This part closes the rear of a saw's cabinet and carries its air fittings. Heights are from the floor, x from the cabinet's centre line.

- The cabinet's side walls turn inward at the rear and leave an opening from x = −180 to 180 mm.
- Below is the foot, at 50 mm; above is the underside of the tray, at 763 mm.
- Fittings, as (x, height): a rubber grommet, for the oil line, that takes a 20 mm hole at (150, 700); an M14 air union at (150, 600); an earth stud at (90, 700).
- An air regulator (0.3 kg) at (40, 520) and a valve (0.1 kg) at (40, 640) sit outside, each on two M4 screws 54 mm apart, side by side.
- It keeps the cabinet from racking under a 100 N sideways push at the top.
- Oily workshop air. Yearly need: 400.

A flat sheet does all of this. It is 1.5 mm mild steel, 400 mm wide and 713 mm high, so it laps 20 mm behind each turned-in edge of the side walls. The laps leave room for stitch welds and hide the cut edges. Welded along both sides, the sheet works in shear: 100 N over 400 x 1.5 mm is under 0.2 MPa, so no ribs or folds are needed.

All holes are laser-cut with the outline in one pass: 20 mm for the grommet, 14.5 mm for the air union and four of 4.5 mm for the M4 screws. The nearest hole to the laps, for the grommet, ends at x = 160 mm, 20 mm clear of them.

The earth stud needs no hole, as it is welded to the face. Its place is masked when the stand is painted, so that the earth lead meets bare metal.

The model, in CadQuery:

```python
"""Back."""

import cadquery as cq

SIDES = (1, -1)
FRONT = "XZ"  # sketches as seen from the front; its z is -y
PLATE, SKIN = 2, 1.5
PLINTH_H = 50
CABINET_Y = 200
JAMB_X = 180
TRAY_Z = 765
INLET_Z = 600
OUTLET = (150, 700)
AIR_AT, FOOT_PITCH = [(40, 520), (40, 640)], 54  # filter-regulator and mist valve, outside the back
AIR_SCREWS = [(x + s * FOOT_PITCH / 2, z) for x, z in AIR_AT for s in SIDES]

result = (
    cq.Workplane(FRONT)
    .workplane(offset=SKIN - CABINET_Y)
    .moveTo(0, (PLINTH_H + TRAY_Z - PLATE) / 2)
    .rect(2 * (JAMB_X + 20), TRAY_Z - PLATE - PLINTH_H)
    .pushPoints([OUTLET])
    .circle(20 / 2)
    .pushPoints([(OUTLET[0], INLET_Z)])
    .circle(14.5 / 2)
    .pushPoints(AIR_SCREWS)
    .circle(4.5 / 2)
    .extrude(SKIN)
)
```
